- The operator pushes a steel sheet against three of these to place it on a machine table.
- Sheets are 1 to 8 mm thick and weigh up to 160 kg; allow 500 N of push from any side.
- The table has 8 mm slots that take M6 nuts. A stop must go anywhere along a slot and be moved with one key.
- A welding head works close by. Its lowest wide part comes down to 30 mm above the sheet, so stop and fixing must stay below that.
- Thin sheets must not climb onto the stop.
- 120 a year.

A round stop needs no aligning: the sheet's edge always meets it at the same distance, 22 mm from the stop's middle, whether the edge runs along the slots or across them. A square block would have to be turned true each time.

It is a disc of 44 mm diameter and 10 mm height, turned and parted off from aluminium bar, with one 6.6 mm hole for an M6 screw into a slot nut. The height clears the 8 mm sheet, and with the screw's 6 mm head the whole stands 16 mm high, well under the head.

Friction holds it. An M6 screw tightened to some 6 kN gives about 900 N at a coefficient of 0.15, against 500 N of push. The wide foot spans the slot and keeps the disc from tipping.

Only the upper edge is chamfered, by 1 mm. The lower one stays sharp and at full diameter, so a 1 mm sheet meets an upright wall.

The part in OpenSCAD (millimetres):

```openscad
// Sheet stop.

$fn = 96;

eps = 0.01;

clear_6 = 6.6;
sheet_stop_d = 44;
sheet_stop_h = 10;
chamfer = 1;

module sheet_stop() {
    difference() {
        union() {
            cylinder(d = sheet_stop_d, h = sheet_stop_h - chamfer);
            translate([0, 0, sheet_stop_h - chamfer])
                cylinder(d1 = sheet_stop_d, d2 = sheet_stop_d - 2 * chamfer, h = chamfer);
        }
        translate([0, 0, -eps])
            cylinder(d = clear_6, h = sheet_stop_h + 2 * eps);
    }
}

sheet_stop();
```
